The root of a drone's folding arm is an open channel, and this part closes it and gives the arm its two click positions. The same part must serve arms that fold clockwise and anticlockwise, through 123.5°.

From the pivot, with x toward the rotor: the channel is 8.6 mm wide with a round end about the pivot, and its mouth is at z 30.3. A second lid begins at x 19.1; its moulding stub may stand out up to 0.5 mm at y −1.8, and at y 1.8 it has a pocket 0.5 mm deep and 2.6 mm wide for this part's stub. The pivot post is 4.0 to 4.15 mm thick. Round it the arm's eye, 6.2 mm across, comes down to z 31.9. A screw boss ends at x 12, z 32.9, for a 1.4 mm screw with a 2.7 mm head, which must not stand out.

An acetal ridge, fixed in the body on the side away from the rotor when the arm is open, presses up with 9 N and with 21 N between clicks. It lies 3.1 to 4.3 mm from the pivot, has a 0.6 mm crest and 45° flanks, and should enter 0.5 mm. Its side force may reach 51 N. Yearly need: 120,000.

Wear decides the material: an acetal ridge rubs on this face at every fold, and nylon runs well against acetal. The plate is moulded in PA6, 1.6 mm thick and 8.4 mm wide, which leaves 0.1 mm to each channel wall.

Three radial notches are sunk into the underside. One faces away from the rotor for the open arm; the others lie 123.5° to either side of it. Each arm uses two of them, so left and right need no separate part. The notches share the ridge's 45° flanks but are 0.55 mm deep, so the ridge seats on its flanks and not on its crest. About 1 mm of plate remains above them.

The 4.25 mm bore turns on the post. At x 12 the plate thickens into a 5 mm boss, with a 3 mm well that sinks the screw's head. The end facing the other lid has a pocket 0.5 mm deep for that lid's stub; this plate's own gate goes on the other side of the middle.

CAD program (OpenSCAD, mm):

```openscad
// Hinge plate. It closes the arm's root and carries the detent's notches.

$fn = 96;

ARM_FOLD = 123.5;
ARM_Z = [30.3, 38.6];
ARM_W = 11;
ARM_WALL = 1.2;
EYE_BORE = 4.25;
DETENT_T = 1.2;
DETENT_Z = 28.85;
DETENT_TIP = 3.1;
DETENT_CREST = 0.6;
DETENT_FLANK = 45;
DETENT_DEPTH = 0.5;  // how far the ridge enters a notch
COVER_T = 1.6;
COVER_PLAY = 0.1;
COVER_SPLIT = 19;
// each cover is gated off its end's middle, and the stub stands in the other's pocket: depth, width
GATE_Y = 1.8;
GATE_POCKET = [0.5, 2.6];
COVER_SCREWS = [12, 26];
COVER_SEAT = 31.8;
COVER_WELL_TOP = 32.9;
CLEAR = 1.6;
WELL = 3;
WELL_D = 5;
eps = 0.1;

// The lead-in of a bore that runs up from mouth.
module countersink(d, mouth, depth) {
    translate([0, 0, mouth - eps])
        cylinder(h = depth + 2 * eps, r1 = d / 2 + depth + eps, r2 = d / 2 - eps);
}

// A radial ridge, or its notch, that ends depth above the arm's underside.
module detent_ridge(angle, depth, r0, r1) {
    low = DETENT_Z + DETENT_T;
    high = ARM_Z[0] + depth;
    function half_width(z) = DETENT_CREST / 2 + (ARM_Z[0] + DETENT_DEPTH - z) / tan(DETENT_FLANK);
    y0 = half_width(low);
    y1 = half_width(high);
    rotate([0, 0, angle])
        translate([r0, 0, 0])
            rotate([90, 0, 90])
                linear_extrude(r1 - r0)
                    polygon([[-y0, low], [y0, low], [y1, high], [-y1, high]]);
}

// One for the open arm, and one to each side for the folded arm, so that one plate serves left and right.
module detent_notches() {
    for (a = [0, ARM_FOLD, -ARM_FOLD])
        detent_ridge(180 + a, DETENT_DEPTH + 0.05, DETENT_TIP - 0.2, ARM_W / 2 - 0.5);
}

module lid_outline(end, pocket_y) {
    w = ARM_W - 2 * (ARM_WALL + COVER_PLAY);
    pocket_r = 0.4;
    difference() {
        union() {
            circle(d = w);
            translate([0, -w / 2]) square([end, w]);
        }
        translate([COVER_SPLIT, pocket_y])
            offset(r = pocket_r)
                square([2 * (COVER_PLAY + GATE_POCKET[0] - pocket_r), GATE_POCKET[1] - 2 * pocket_r], center = true);
    }
}

// The part of the arm's underside up to end, with its screw's well and a pocket for its neighbour's gate stub.
module channel_lid(end, screw, pocket_y) {
    under = ARM_Z[0];
    difference() {
        union() {
            translate([0, 0, under])
                linear_extrude(COVER_T) lid_outline(end, pocket_y);
            translate([screw, 0, under])
                cylinder(h = COVER_WELL_TOP - under, d = WELL_D);
        }
        translate([screw, 0, under - eps]) {
            cylinder(h = COVER_SEAT - under + eps, d = WELL);
            cylinder(h = COVER_WELL_TOP - under + 2 * eps, d = CLEAR);
        }
    }
}

difference() {
    channel_lid(COVER_SPLIT - COVER_PLAY, COVER_SCREWS[0], -GATE_Y);
    translate([0, 0, ARM_Z[0] - eps])
        cylinder(h = COVER_T + 2 * eps, d = EYE_BORE);
    countersink(EYE_BORE, ARM_Z[0], 0.3);
    detent_notches();
}
```
